Our robot's wrist tilts in a fork. One cheek holds the drive; in the other we need a fixed journal for the wrist's support bearing, hollow for cables.

Measure inward from the seat on the cheek's outer side. The cheek is aluminium, 5 mm thick there, with a 48 mm bore and four M3 threads on a 56 mm circle. The bearing is a 6807, 35 x 47 x 7 mm, and lies from 6.5 to 13.5 mm; its outer ring slides in the wrist. A cable drum of 29 mm turns inside the journal. Outside the seat there is room for 64.6 mm diameter and 3.7 mm height.

The load is 22 Nm of tilting over 68 mm between the supports, with weight some 400 N. A fitter must be able to draw it out with the bearing on. 300 a year.

The drum wants a 30 mm bore and the bearing a 35 mm seat, so the journal's wall is only 2.5 mm. Steel C45 keeps that round under the pressed inner ring. 400 N is a light load for it.

Journal and 47.96 mm pilot are turned in one chucking, so the bearing runs true to the cheek's bore. The journal is 35.01 mm, a light press. A 39 mm shoulder stops the inner ring and stays clear of the outer one.

The flange is 64 mm wide and 3.5 mm thick, to fit the room outside. Its four M3 holes are sunk by 1.7 mm for flat button heads. Two more M3 holes on the same circle are threaded: screws in them push against the cheek and draw the piece out with its bearing. It is blackened against rust.

The part in build123d (millimetres):

```python
"""Trunnion. z = 0 is the cheek's seat and +z points outward, so the bearing lies at -6.5 to -13.5; TRUNNION_SEAT and BARREL_SIDE count from the fork's middle."""

import math
from dataclasses import dataclass, field
from build123d import *

PITCH = {3: 0.5, 4: 0.7, 5: 0.8, 6: 1, 8: 1.25, 10: 1.5, 12: 1.75, 16: 2}
CLEARANCE = {3: 3.4, 4: 4.5, 5: 5.5, 6: 6.6, 8: 9, 10: 11, 16: 18}
COUNTERBORE = {3: 6.2, 4: 8, 5: 10, 6: 11, 8: 14, 10: 17.5}
DRILL_POINT = 140
ALLOWANCE = 5
PLAY = 0.04
LEAD = 0.5  # lead-in chamfer


def sign(side):
    return -1 if side[0] == "-" else 1


def point(side, height, at=(0, 0)):
    u, v = at
    return Vector({"X": (height, u, v), "Y": (u, height, v), "Z": (u, v, height)}[side[-1]])


def on(side, height, at=(0, 0)):
    """A place on a face, with its z pointing to that side."""
    return Plane(point(side, height, at), point(side, 0, (1, 0)), point(side, sign(side))).location


def polar(radius, angle, about=(0, 0)):
    return about[0] + radius * math.cos(math.radians(angle)), about[1] + radius * math.sin(math.radians(angle))


def circle(d, count, start=0, about=(0, 0)):
    return tuple(polar(d / 2, start + 360 * k / count, about) for k in range(count))


@dataclass(frozen=True)
class Flat:
    """A face milled to a level, over a box (u0, v0, u1, v1) that has air all round it."""
    name: str
    side: str
    level: float
    box: tuple
    stock: float = ALLOWANCE


@dataclass(frozen=True)
class Pocket:
    """A pocket, window or slot with round corners."""
    name: str
    side: str
    face: float
    floor: float
    box: tuple
    radius: float


@dataclass(frozen=True)
class Track:
    """A slot along an arc, between two angles."""
    name: str
    side: str
    face: float
    floor: float
    at: tuple
    radius: float
    angles: tuple
    width: float

    def plan(self, wall=0):
        with BuildSketch() as sketch:
            with BuildLine(mode=Mode.PRIVATE):
                middle = CenterArc(self.at, self.radius, self.angles[0], self.angles[1] - self.angles[0])
            SlotArc(middle, self.width + 2 * wall)
        return sketch.sketch


@dataclass(frozen=True)
class Contour:
    """The outside of a sketch, milled from a face down to a floor; stock: the most that stands round it."""
    name: str
    side: str
    face: float
    floor: float
    sketch: object
    stock: float
    cutter: float


@dataclass(frozen=True)
class Bore:
    """A round seat; one with a lead-in chamfer is an H7 fit. opened: the hole that is there before."""
    name: str
    side: str
    face: float
    floor: float
    d: float
    at: tuple = (0, 0)
    opened: float = 0
    lead: float = 0


@dataclass(frozen=True)
class Moat:
    """A round recess about an island that is left standing."""
    name: str
    side: str
    face: float
    floor: float
    d: float
    island: float
    at: tuple = (0, 0)


@dataclass(frozen=True)
class Holes:
    """A pattern of holes of one kind: "drill", "tap", "ream" or "flat" (flat-bottomed). sink: a counterbore's diameter and depth; frame: that of a slanted face."""
    name: str
    side: str
    face: float
    points: tuple
    d: float
    depth: float
    kind: str = "drill"
    through: bool = False
    sink: tuple = (0, 0)
    fine: float = 0
    frame: Location = field(default_factory=Location)

    @property
    def pitch(self):
        return self.fine or PITCH[self.d]

    @property
    def drill(self):
        return round({"tap": lambda: math.ceil(round((self.d - self.pitch) * 10, 6)) / 10, "ream": lambda: round(self.d - 0.2, 1)}.get(self.kind, lambda: self.d)(), 2)

    @property
    def sized(self):
        """How deep the hole has its full size."""
        return self.depth + (0 if not self.through else 2 * self.pitch + 0.2 if self.kind == "tap" else 0.5)

    @property
    def drilled(self):
        return self.sized + (2 * self.pitch if self.kind == "tap" else 0.5 if self.kind == "ream" else 0)

    @property
    def tip(self):
        return self.drilled + (0 if self.kind == "flat" else self.drill / 2 / math.tan(math.radians(DRILL_POINT / 2)))

    @property
    def mouths(self):
        return [self.frame * on(self.side, self.face, at) for at in self.points]

    @property
    def seats(self):
        """Where the screws' heads bear."""
        return [mouth * Pos(0, 0, -self.sink[1]) for mouth in self.mouths]

    @property
    def threads(self):
        ends = self.face, self.face - sign(self.side) * self.depth
        return [{"male": False, "d": self.d, "pitch": self.pitch, "from": list(point(self.side, ends[0], at)), "to": list(point(self.side, ends[1], at))} for at in self.points]


def tapped(name, side, face, points, size, depth, through=False, fine=0):
    return Holes(name, side, face, tuple(points), size, depth, "tap", through, fine=fine)


def cleared(name, side, face, points, size, depth, sunk=0):
    return Holes(name, side, face, tuple(points), CLEARANCE[size], depth, through=True, sink=(COUNTERBORE[size], sunk) if sunk else (0, 0))


def level(axis, height):
    return {"X": Plane.YZ.offset(height), "Y": Plane.XZ.offset(-height), "Z": Plane.XY.offset(height)}[axis[-1]]


def outline(*corners):
    """A sketch through corners (u, v), or (u, v, radius) where they are rounded."""
    with BuildSketch() as sketch:
        with BuildLine():
            Polyline(*(corner[:2] for corner in corners), close=True)
        make_face()
        for u, v, radius in (corner for corner in corners if len(corner) == 3):
            fillet(sketch.vertices().sort_by_distance((u, v, 0))[0], radius)
    return sketch.sketch


def panel(box, radius=0):
    """A rectangle (u0, v0, u1, v1) with round corners, or a slot if the radius is half its width."""
    width, height = box[2] - box[0], box[3] - box[1]
    with BuildSketch() as sketch:
        with Locations(((box[0] + box[2]) / 2, (box[1] + box[3]) / 2)):
            if not radius:
                Rectangle(width, height)
            elif 2 * radius > min(width, height) - 1e-6:
                SlotOverall(max(width, height), min(width, height), rotation=90 * (height > width))
            else:
                RectangleRounded(width, height, radius)
    return sketch.sketch


def prism(sketch, axis, start, end, draft=0, mode=Mode.ADD):
    """Extrudes a sketch along an axis; with draft it narrows toward the end."""
    way = point(axis, 1 if end > start else -1)
    faces = [face if face.normal_at().dot(way) > 0 else -face for face in (level(axis, start) * sketch).faces()]
    extrude(faces, abs(end - start), dir=way, taper=draft, mode=mode)


def turned(profile, axis="Z", at=(0, 0), mode=Mode.ADD):
    """Revolves a profile of (diameter, height) or (diameter, height, corner radius) about an axis."""
    centre, way, out = point(axis, 0, at), point(axis, 1), point(axis, 0, (1, 0))
    half = outline(*((corner[0] / 2, *corner[1:]) for corner in profile))
    revolve((Plane(centre, out, out.cross(way)) * half).faces(), Axis(centre, way), mode=mode)


def steps(bore, start, *lands):
    """The profile of a stepped ring or shaft: each land is (diameter, where it ends)."""
    profile, height = [(bore, start)], start
    for d, end in lands:
        profile += [(d, height), (d, end)]
        height = end
    return profile + [(bore, height)]


def machine(*features):
    """Cuts features from the part that is being built."""
    for feature in features:
        side, out = feature.side, sign(feature.side)
        if isinstance(feature, Flat):
            prism(panel(feature.box), side, feature.level, feature.level + out * feature.stock, mode=Mode.SUBTRACT)
        elif isinstance(feature, Pocket):
            prism(panel(feature.box, feature.radius), side, feature.floor, feature.face, mode=Mode.SUBTRACT)
        elif isinstance(feature, Track):
            prism(feature.plan(), side, feature.floor, feature.face, mode=Mode.SUBTRACT)
        elif isinstance(feature, Contour):
            with BuildSketch(mode=Mode.PRIVATE) as waste:
                offset(feature.sketch, feature.stock + 1)
                add(feature.sketch, mode=Mode.SUBTRACT)
            prism(waste.sketch, side, feature.floor, feature.face, mode=Mode.SUBTRACT)
        elif isinstance(feature, Bore):
            mouth = [(feature.d, feature.face - out * feature.lead)] if feature.lead else []
            turned([(0, feature.floor), (feature.d, feature.floor), *mouth, (feature.d + 2 * feature.lead, feature.face), (0, feature.face)], side, feature.at, Mode.SUBTRACT)
        elif isinstance(feature, Moat):
            turned(steps(feature.island, feature.floor, (feature.d, feature.face)), side, feature.at, Mode.SUBTRACT)
        else:
            lands = [(feature.sink[0], -feature.sink[1])] * bool(feature.sink[1]) + [(feature.d, -feature.sized)] + [(feature.drill, -feature.drilled)] * (feature.drilled > feature.sized)
            with BuildPart(mode=Mode.PRIVATE) as hole:
                turned(steps(0, 0, *lands)[:-1] + [(0, -feature.tip)])
            with Locations(*feature.mouths):
                add(hole.part, mode=Mode.SUBTRACT)


TRUNNION_SEAT, TRUNNION_FLANGE, TRUNNION_PILOT, TRUNNION_BORE, TRUNNION_CIRCLE = 43, (64, 3.5), 48, 30, 56
TRUNNION_BOLTS = circle(TRUNNION_CIRCLE, 4, 45)
WRIST_BEARING = (35, 47, 7)  # 6807
BARREL_SIDE = 36.5


def seat(d, mouth, floor):
    """The profile of a bore from its mouth, with the lead-in."""
    return [(d + 2 * LEAD, mouth), (d, mouth + math.copysign(LEAD, floor - mouth)), (d, floor)]


def spigot(d, tip, shoulder):
    """The profile of a land from its tip, with the lead-in."""
    return [(d - 2 * LEAD, tip), (d, tip + math.copysign(LEAD, shoulder - tip)), (d, shoulder)]


@dataclass(frozen=True)
class Round:
    """A turned piece: its outside and its bore, each as (diameter, z) from the top down."""
    outside: list
    bore: list

    @property
    def profile(self):
        return self.outside + self.bore[::-1]


JOURNAL = (BARREL_SIDE - WRIST_BEARING[2] - TRUNNION_SEAT, BARREL_SIDE - TRUNNION_SEAT)
TRUNNION = Round(
    [*spigot(TRUNNION_FLANGE[0], TRUNNION_FLANGE[1], 0), *spigot(TRUNNION_PILOT - PLAY, JOURNAL[1] + 1.5, 0)[::-1], (WRIST_BEARING[0] + 4, JOURNAL[1] + 1.5), (WRIST_BEARING[0] + 4, JOURNAL[1]), *spigot(WRIST_BEARING[0] + 0.01, *JOURNAL)[::-1]],
    seat(TRUNNION_BORE, TRUNNION_FLANGE[1], JOURNAL[0]))
TRUNNION_HOLES = cleared("flange screws", "+Z", TRUNNION_FLANGE[1], TRUNNION_BOLTS, 3, TRUNNION_FLANGE[1], sunk=1.7)
TRUNNION_CUTS = (TRUNNION_HOLES, tapped("jacking threads", "+Z", TRUNNION_FLANGE[1], circle(TRUNNION_CIRCLE, 2), 3, TRUNNION_FLANGE[1], through=True))


def turned_piece(shape, *cuts):
    with BuildPart() as piece:
        turned(shape.profile)
        machine(*cuts)
    return piece.part


result = turned_piece(TRUNNION, *TRUNNION_CUTS)
```
